This cover closes the held end of a robot-joint gear reducer and carries one shaft bearing. Heights run from its outer end. The customer's part locates on a 36 mm pilot and seats at 7.5 mm. A ring gear of 50 mm diameter, with tooth roots at 37.1 mm, seats at 13 mm and must be centred and sealed with a 37 × 0.6 mm O-ring. Inside sit a 30 × 4.5 mm lip seal, flush with the end, a 26 × 30 mm wave washer from 5.3 to 6.1 mm, and a 32 × 7 mm bearing above it that may be pushed down 0.2 mm. Twelve M3 screws pass on a 44 mm circle every 30 degrees. Those at 0, 90, 180 and 270 degrees are ours, with 3 mm heads that must stay below the seat. A 2.5 mm dowel at 15 degrees reaches in 2 mm. The joint passes 17 N m by clamping. Dry indoor use, low weight, 3,000 a year.

Nearly every surface is concentric and the cover should be light, so it is turned from 6061 bar and anodised. A 54 mm rim forms a 2 mm thick skirt, 2.5 mm deep, that centres the ring gear.

Inside, the bore steps down. The 32.005 mm bearing seat ends at 5.9 mm, which is 0.2 mm below the bearing, so a hard push lands on that shoulder before the washer is flat. The washer has its own 30 mm pocket, and a 0.8 mm web separates it from the seal.

The four counterbores are 3.3 mm deep. They sink the heads by 0.3 mm and leave 2.2 mm of plate under them. They pass 1 mm from the pilot's wall, so the corner there has only a 0.5 mm blend. The O-ring groove is 0.45 mm deep and squeezes the cord by a quarter. The dowel's blind hole is 2.6 mm, loose enough to clock the cover while the skirt centres it.

The part in CadQuery (millimetres):

```python
"""Rear cover. Origin on the end of the boss."""

import math
import cadquery as cq

EDGE = 0.3
SMALL_EDGE, EDGE_BREAK = 0.2, 0.1
DRILL_POINT = 118
M3_CLEAR = 3.5
COUNTERBORE_D = 6
SUPPORT_OD = 32
SEAL_OD, SEAL_W = 30, 4.5  # lip seal 20 x 30 x 4.5
WASHER_OD = 30
WASHER_H = 0.8
SPLINE_ORING = (38, 0.6)  # on the ring gear's far face; this cover's own is 37 x 0.6, and only the cord, the same in both, is used here
SQUEEZE = 0.25
DOWEL_D, DOWEL_L, DOWEL_ANGLE = 2.5, 12, 15  # ISO 2338; it clocks circular spline and rear cover
DOWEL_SEAT_DEPTH = 4
PIN_PLAY, PIN_END_GAP = 0.1, 0.5  # in the holes that a pin only clocks
REAR_PCD, REAR_PLACES = 44, 12
REAR_ANGLES = [k * 360 / REAR_PLACES for k in range(REAR_PLACES)]
SPLINE_SCREW_ANGLES = REAR_ANGLES[::3]
BOSS_D = 36
WEB_ID, WEB_T = 26, 0.8  # web between seal and wave washer
SEAT_D = SUPPORT_OD + 0.005  # H6: the bearing's outer ring slides in it under the wave washer's push
REAR_D = 54
REAR_BOSS_H, REAR_PLATE, REAR_RIM_H, REAR_BLEND = 7.5, 5.5, 8, 0.5
REAR_COUNTERBORE = 3.3
REAR_GROOVE_ID, REAR_GROOVE_OD = 37.6, 39.6
END_FLOAT = 0.2  # a push on the shaft brings the bearing onto a shoulder before the washer is flat
SPLINE_D = 50
SPLINE_W = 6
SPLINE_GLAND = (1 - SQUEEZE) * SPLINE_ORING[1]  # depth of the O-ring's groove
SPLINE_Z = REAR_BOSS_H + REAR_PLATE
INNER_Z = SPLINE_Z + SPLINE_W
WASHER_Z = SEAL_W + WEB_T
LOWER_BEARING_Z = WASHER_Z + WASHER_H
STOP_Z = LOWER_BEARING_Z - END_FLOAT
DOWEL_Z = INNER_Z + DOWEL_SEAT_DEPTH - DOWEL_L
DOWEL_POCKET = SPLINE_Z - DOWEL_Z + PIN_END_GAP


def polar(d, angle):
    """The point at that angle on a circle of diameter d."""
    return d / 2 * math.cos(math.radians(angle)), d / 2 * math.sin(math.radians(angle))


def bolt_circle(d, angles):
    return [polar(d, a) for a in angles]


def turned(*corners):
    """Turned piece, from the (diameter, height) corners of its half section."""
    points = [(d / 2, z) for d, z in corners]
    return cq.Workplane("XZ").polyline(points).close().revolve(360, (0, 0, 0), (0, 1, 0))


def rims(body, *corners):
    """The circular edges about the axis at those (diameter, height) corners."""
    def at_corner(e):
        return e.geomType() == "CIRCLE" and any(
            abs(e.radius() - d / 2) + (e.Center() - cq.Vector(0, 0, z)).Length < 1e-4 for d, z in corners)
    return body.edges().filter(at_corner)


def point_length(d):
    return d / 2 / math.tan(math.radians(DRILL_POINT / 2))


def blind_hole(d, depth):
    """Cutter for a drilled hole down from z = 0, with its edge broken and the drill's point."""
    return turned((0, 0), (d + 2 * SMALL_EDGE, 0), (d, -SMALL_EDGE), (d, -depth), (0, -depth - point_length(d)))


top = REAR_BOSS_H + REAR_RIM_H
cover = turned(
    (SEAL_OD, 0), (BOSS_D, 0), (BOSS_D, REAR_BOSS_H), (REAR_D, REAR_BOSS_H), (REAR_D, top), (SPLINE_D, top),
    (SPLINE_D, SPLINE_Z), (SEAT_D, SPLINE_Z), (SEAT_D, STOP_Z), (WASHER_OD, STOP_Z), (WASHER_OD, WASHER_Z),
    (WEB_ID, WASHER_Z), (WEB_ID, SEAL_W), (SEAL_OD, SEAL_W))
cover = rims(cover, (BOSS_D, REAR_BOSS_H)).fillet(REAR_BLEND)
cover = rims(cover, (SEAL_OD, 0), (BOSS_D, 0), (REAR_D, REAR_BOSS_H), (REAR_D, top), (SPLINE_D, top), (SEAT_D, SPLINE_Z)).chamfer(EDGE)
cover = rims(cover, (WASHER_OD, STOP_Z)).chamfer(EDGE_BREAK)

# O-ring groove
groove = (
    cq.Workplane("XY", origin=(0, 0, SPLINE_Z))
    .circle(REAR_GROOVE_OD / 2)
    .circle(REAR_GROOVE_ID / 2)
    .extrude(-SPLINE_GLAND)
)
cover = cover.cut(groove)

# screw holes, from the outer face of the plate
outer_face = cq.Workplane(cq.Plane(origin=(0, 0, REAR_BOSS_H), xDir=(1, 0, 0), normal=(0, 0, -1)))
plain_angles = [a for a in REAR_ANGLES if a not in SPLINE_SCREW_ANGLES]
cover = (
    cover.copyWorkplane(outer_face)
    .pushPoints(bolt_circle(REAR_PCD, plain_angles))
    .cskHole(M3_CLEAR, M3_CLEAR + 2 * SMALL_EDGE, 90)
)
cover = (
    cover.copyWorkplane(outer_face)
    .pushPoints(bolt_circle(REAR_PCD, SPLINE_SCREW_ANGLES))
    .cboreHole(M3_CLEAR, COUNTERBORE_D, REAR_COUNTERBORE)
)

dowel_hole = blind_hole(DOWEL_D + PIN_PLAY, DOWEL_POCKET)
cover = cover.cut(dowel_hole.translate((*polar(REAR_PCD, DOWEL_ANGLE), SPLINE_Z)))

result = cover
```
